A motor leaves the factory with its feedback cable entry shut, and a fitter later passes a cable through it. One piece should seal in both states.

- Pocket: 3.5 deep, 13.1 in diameter at the inner end and 13.5 at the outer.
- Metal faces close the pocket at both ends, each with a central hole of about 9. The outer face is drawn up by screws and can squeeze the piece.
- Cable: round sheath, 7 to 8.8 in diameter.
- IP65 with the cable in, closed to spray without it.
- The fitter opens it with a screwdriver, without measuring.
- Oil and coolant outside.
- 6,000 a year.

The seal has to suit a range of cables and also be a plug, so I combine a ring with a skin. Nitrile rubber stands the oil and is compression moulded in one piece.

The ring is 13 mm across and 4.2 thick. Drawn into the 3.5 mm pocket it is squeezed by 0.7 mm. The pocket stops it outside, so its 10.6 mm bore closes by about 0.5 mm while it is empty.

The largest cable sets the bore and the skin. With 8.8 mm in the hole and the outer face drawn home, the pocket has 273 mm3 left, and rubber doesn't compress. With an 8.2 mm bore and a 1.5 mm skin, the pierced blank would be 393 mm3, which is 120 mm3 too much. The gap of about 0.1 mm between cable and metal can't take the rest, so the outer face wouldn't close and IP65 would be missed. With the 10.6 mm bore and a skin of 0.8 mm, the pierced blank is about 258 mm3 and fits, still squeezed by 0.7 mm at its rim.

The skin shuts the outer end until a cable is fitted. A groove 0.4 mm deep, 6 mm across, shows where to pierce and guides the tear. What remains is a lip with a 6 mm hole. Even a 7 mm cable stretches it by a sixth, so every cable seals on the lip.

The rim widens outward by 0.2 mm per side to fit the pocket. That doesn't stop a blank from going in backwards: its 13.4 mm end is only 0.3 mm over the pocket's inner end, and rubber gives that much. Whoever fits it must see that the groove faces out.

CAD program (CadQuery, mm):

```python
"""Cable blank."""

import cadquery as cq

FEEDBACK_PORT = dict(y=11.6, z=8, d=9, seal=13, pierced=6)  # for a screened cable of 7 to 8.8
BLANK_T, BLANK_SKIN, POCKET_TAPER = 4.2, 0.8, 0.2
BORE_ROOM = 0.8  # the bore is wider than the port by this on each side, so that the rubber has room round the largest cable

port = FEEDBACK_PORT

r, bore, tear, under = port["seal"] / 2, port["d"] / 2 + BORE_ROOM, port["pierced"] / 2, BLANK_T - BLANK_SKIN
blank = (
    cq.Workplane("XZ")
    .polyline([
        (0, under),
        (bore - 0.1, under),
        (bore, 0),
        (r, 0),
        (r + POCKET_TAPER, BLANK_T),
        (tear + 0.4, BLANK_T),
        (tear, BLANK_T - 0.4),
        (tear - 0.4, BLANK_T),
        (0, BLANK_T),
    ])
    .close()
    .revolve(360, (0, 0, 0), (0, 1, 0))
    .edges(cq.selectors.NearestToPointSelector((0, 0, under)))
    .fillet(0.5)
)

result = blank
```
